- Hangs from a crane arm's tip and carries the right end of the axle on which the camera head is levelled.
- Datum: the beam's front end; z 0 lies 46 mm above its underside.
- Sideways it fits between the beam's inner wall (x −45) and three cross plates (x −33). The beam's floor is open there; its ceiling lies at z 116.
- Beam: four M8 screws, through its wall, at y 45 and 140, z −22 and 106.
- Cross plates: countersunk M4 at y 6 (z 8, 55, 100), and at y 126 and 158 (z 5, 48).
- Axle: y 70, z −135, in a 6903 bearing, 30 × 7 mm, flush with x −45. A 21 mm spacer passes through to it.
- Load: 2.2 kN at the bearing, in any direction in the cheek's plane.
- 12 a year.

Beam wall and cross plates leave exactly 12 mm, so the cheek is 12 mm plate. With its whole outline lying flat, laser cutting in 6061 suits it. Afterwards the bearing seat is bored, the seven M4 holes are countersunk from the same side, and the four M8 holes are tapped.

The upper part is 180 mm long, enough to take all the screws. The M8 threads run through the full 12 mm. Below the beam the outline narrows to a rounded end round the axle, which saves mass at the arm's tip.

The bearing goes in from outside, 7 mm deep, and rests on a 5 mm shoulder. A 26 mm hole passes the spacer. Under the seat 11 mm of metal is left. If the two sides of the seat carry the load, that is 2,200 / (2 × 11 × 12) = 8 N/mm².

The seat is 0.02 mm under the bearing's diameter, because the press fit alone must keep the outer ring from creeping.

The part in FreeCAD (millimetres):

```python
"""Right nose cheek."""

import FreeCAD as App
import Part
from FreeCAD import Vector

CLEARANCE = {3: 3.4, 4: 4.5, 5: 5.5, 6: 6.6, 8: 9, 10: 11, 12: 13.5, 16: 17.5}
BEARINGS = {"6003": (17, 35, 10), "6005": (25, 47, 12), "6203": (17, 40, 12), "6804": (20, 32, 7), "6903": (17, 30, 7), "7001": (12, 28, 8), "7904": (20, 37, 9)}
PRESS = 0.02  # of a bearing in a seat that holds it alone, N7
LEVEL_AT = (70, -135)
NOSE_CHEEK_X = (33, 45)
NOSE_LENGTH = 180
NOSE_TOP = 114
FRONT_PLATE_Y, BEARING_PLATE_Y, MOTOR_PLATE_Y = (0, 12), (120, 132), (154, 162)


def grid(us, vs):
    return [(u, v) for u in us for v in vs]


def outline(x, thickness, corners):
    """A plate from x through corners (y, z, corner radius)."""
    points = [Vector(x, y, z) for y, z, r in corners]
    plate = Part.Face(Part.makePolygon(points + points[:1])).extrude(Vector(thickness, 0, 0))
    for y, z, r in corners:
        if r:
            middle = Vector(x + thickness / 2, y, z)
            plate = plate.makeFillet(r, [e for e in plate.Edges if e.CenterOfMass.distanceToPoint(middle) < 0.01])
    return plate


def holes(d, depth, spots, lead_in=0):
    """Holes that sink from the outer face at each (y, z)."""
    tools = []
    for y, z in spots:
        mouth = Vector(-NOSE_CHEEK_X[1], y, z)
        tools.append(Part.makeCylinder(d / 2, depth, mouth, Vector(1, 0, 0)))
        if lead_in:
            tools.append(Part.makeCone(d / 2 + lead_in, d / 2, lead_in, mouth, Vector(1, 0, 0)))
    return tools


NOSE_SCREWS = grid((45, 140), [-22]) + grid((45, 140), [106])  # M8
NOSE_INSIDE = NOSE_CHEEK_X[0]
NOSE_PLATE_SCREWS = (grid([sum(FRONT_PLATE_Y) / 2], (8, 55, 100))
                     + grid((sum(BEARING_PLATE_Y) / 2, sum(MOTOR_PLATE_Y) / 2), (5, 48)))  # M4, countersunk

y, z = LEVEL_AT
thickness = NOSE_CHEEK_X[1] - NOSE_INSIDE
cheek = outline(-NOSE_CHEEK_X[1], thickness, [
    (0, NOSE_TOP, 0), (0, -70, 20), (y - 32, z - 26, 24),
    (y + 28, z - 26, 24), (NOSE_LENGTH, -50, 10), (NOSE_LENGTH, NOSE_TOP, 4)])

cuts = holes(26, thickness, [LEVEL_AT])
cuts += holes(BEARINGS["6903"][1] - PRESS, BEARINGS["6903"][2], [LEVEL_AT], lead_in=0.5)
cuts += holes(CLEARANCE[4], thickness, NOSE_PLATE_SCREWS, lead_in=1.12 * 4 - CLEARANCE[4] / 2)
cuts += holes(8, thickness, NOSE_SCREWS)

result = cheek.cut(cuts)
Part.show(result)
```
